**Load spreader on a gripper bar**

- The bar is a rectangular tube, 200 mm wide, wall 4 mm, outer corner radius 8 mm. This part lies on its top.
- Two guide stems stand on it in round steel feet, 50 mm in diameter, 58 mm to either side of the bar's centre line. The feet are welded on.
- When the gripper holds a heavy strip upright, each stem pushes across the bar with up to 1.9 kN and tips with 300 N·m, towards the bar's side.
- A 20 mm peg stands on the bar, 75 mm along it from the stems and 76 mm off the centre line.
- The bar holds no pressure. Wet stone, washing down.
- 24 a year.

Without a spreader the stems would tear at the bar's thin top. Over 110 mm of length, a 4 mm wall has a section modulus of 293 mm³, and 300 N·m would mean about 1,020 MPa. A 12 mm plate of the same length has 2,640 mm³ and sees 114 MPa, which S235 carries.

The plate therefore has to reach the bar's side walls, which are stiff. It is 184 mm wide, exactly the flat between the tube's rounded corners, so its edge welds lie next to those walls.

Along the bar it is 110 mm. This leaves 30 mm on either side of the 50 mm feet for their welds and stays 10 mm clear of the peg.

It is laser cut with 8 mm corner radii and has no holes, since the feet are simply welded on top.

CAD program (build123d, mm):

```python
"""Stem seat. Carries the moment of an upright strip from the bar's side walls to two stems."""

from build123d import *

PLATE = 12
BAR_TUBE = (200, 50, 4)


def outline(*points):
    """A polygon of (x, y) or (x, y, corner radius)."""
    flat = [p[:2] for p in points]
    area = sum(a[0] * b[1] - a[1] * b[0] for a, b in zip(flat, flat[1:] + flat[:1]))
    with BuildSketch() as sketch:
        Polygon(*(flat if area > 0 else flat[::-1]), align=None)
        for x, y, radius in (p for p in points if len(p) == 3):
            fillet(sketch.vertices().sort_by_distance((x, y, 0))[0], radius)
    return sketch.sketch


def span(x0, x1, y0, y1, radius=0):
    return outline(*[(x, y, radius) if radius else (x, y) for x, y in ((x0, y0), (x1, y0), (x1, y1), (x0, y1))])


def rect(w, h, radius=0):
    return span(-w / 2, w / 2, -h / 2, h / 2, radius)


sketch = rect(110, BAR_TUBE[0] - 4 * BAR_TUBE[2], 8)
length = PLATE

with BuildPart() as part:
    extrude(sketch, length)

result = part.part
```
